This propeller drives an underwater vehicle from its starboard side. It has no shaft: a magnet ring in its hub follows another behind a sealed wall. Positions run aft from the magnet ring's front face.
- It drives ahead when turning clockwise, seen from astern.
- 85 N at 5 knots for 1.4 N m at about 2,450 rpm; also runs astern; at most 3,000 rpm.
- Duct: 118 mm bore, from 21 mm ahead of the datum to 71 mm behind.
- Magnet ring: 37 mm outside, 30 mm long. The sealed wall inside it is 29.5 mm across and ends at 37 mm.
- Two open ceramic ball bearings, 22 mm outside and 6 mm wide, with outer faces at 38 and 72 mm. Seawater must flow through them.
- Four struts end 5 mm ahead of the datum.
- 30 a year.

Twisted blades at 30 a year don't pay for a mould, so the propeller is printed in tough resin with its hub upright. Printing isn't exact enough for bearings, so their two 22.03 mm seats are milled afterwards; magnet ring and bearings are bonded in.

The magnet ring sets the hub at 50 mm across. Behind it the hub narrows to 29 mm, so the water closes in smoothly. Bores of 31.5 and 18.5 mm leave a path for the sea past the wall and through both bearings.

Four right-handed blades reach 116 mm across, 1 mm short of the duct all round, at 125 mm pitch. They are widest, 36 mm, at 46 mm radius, and thin from about 4.6 mm at the hub to 2 mm at the tip. Each bears about 21 N, which bends its root with some 6 MPa, little for this resin.

CAD program (build123d, mm):

```python
"""Starboard propeller. z runs aft; the magnet ring's front face, from which the brief counts, is at z = 197."""

import math
from functools import cache
from typing import NamedTuple
from build123d import *

UP = (Align.CENTER, Align.CENTER, Align.MIN)


class Holes(NamedTuple):
    """Like holes, each starting at a place whose z points out of the metal."""
    places: list
    d: float
    depth: float
    tap: int = 0
    tap_depth: float = 0
    sink: float = 0


def on_face(points, z, way=1):
    """Places on a plane across z, looking up or down."""
    return [Pos(x, y, z) * Rot(90 - 90 * way, 0, 0) for x, y in points]


BARRIER_D = 29.5
MAGNET_Z = (197, 227)
OUTER_MAGNET = (31, 37)
HUB_BEARING, HUB_BORE, HUB_TAIL_D = (10, 22, 6), 18.5, 29  # 6900: bore, outside, width; their play moves the magnet ring by 0.1 of its 0.75 gap
AXLE_Z = (235, 269)
HUB_SEATS = Holes(on_face([(0, 0)], AXLE_Z[0], -1) + on_face([(0, 0)], AXLE_Z[1]), HUB_BEARING[1] + 0.03, HUB_BEARING[2])
DUCT_Z = (176, 268)
PROP_R = 58
HUB_D, PROP_Z, PROP_PITCH, PROP_BLADE = 50, 217, 125, [(19, 26, 5), (32, 34, 4.2), (46, 36, 3), (58.5, 24, 2)]  # radius, chord, thickness


def drill(*sets):
    """Cuts the holes from the piece that is being built; threads are plain, at their major diameter."""
    for holes in sets:
        r, sink, lead = holes.d / 2, holes.sink / 2, 0.2
        steps = [(holes.tap / 2, lead), (holes.tap / 2, -holes.tap_depth), (r, -holes.tap_depth)] if holes.tap else [(sink + lead, lead), (r, r - sink)] if sink else [(r, lead)]
        outline = Face(Wire.make_polygon([(x, 0, z) for x, z in [(0, lead), *steps, (r, -holes.depth), (0, -holes.depth)]]))
        with Locations(*holes.places):
            add(Solid.revolve(outline, 360, Axis.Z), mode=Mode.SUBTRACT)


def rod(d, z0, z1, at=(Location(),), mode=Mode.ADD):
    """A cylinder from z0 to z1 at each place."""
    with Locations(*[place * Pos(0, 0, z0) for place in at]):
        Cylinder(d / 2, z1 - z0, align=UP, mode=mode)


def bore(d, z0, z1, at=(Location(),)):
    rod(d, z0, z1, at, Mode.SUBTRACT)


def blade(rows, pitch, z):
    """Sections of a propeller's blade along x, each turned to its pitch angle."""
    return [Plane.YZ.offset(r) * Pos(0, z) * Rot(0, 0, math.degrees(math.atan(pitch / (2 * math.pi * r)))) * Face(Wire(Edge.make_ellipse(chord / 2, thick / 2))) for r, chord, thick in rows]


@cache
def make_port_propeller():
    """Left-handed; the starboard one is its mirror image."""
    tail = (HUB_TAIL_D / 2, AXLE_Z[1])
    with BuildPart() as one:
        loft(blade(PROP_BLADE, -PROP_PITCH, PROP_Z))
        rod(2 * PROP_R, *DUCT_Z, [Rot(0, 0, 180)], Mode.INTERSECT)
    with BuildPart() as propeller:
        with BuildSketch(Plane.XZ):
            with BuildLine():
                Polyline(tail, (0, AXLE_Z[1]), (0, MAGNET_Z[0]), (HUB_D / 2, MAGNET_Z[0]), (HUB_D / 2, MAGNET_Z[1] + 3))
                TangentArc((HUB_D / 2, MAGNET_Z[1] + 3), tail, tangent=(0, 1))
            make_face()
        revolve(axis=Axis.Z)
        with PolarLocations(0, 4):
            add(one.part)
        bore(OUTER_MAGNET[1] + 0.2, *MAGNET_Z)
        bore(BARRIER_D + 2, MAGNET_Z[1], AXLE_Z[0])
        bore(HUB_BORE, *AXLE_Z)
        drill(HUB_SEATS)
    return propeller.part


@cache
def make_starboard_propeller():
    return mirror(make_port_propeller(), Plane.XZ)


result = make_starboard_propeller()
```
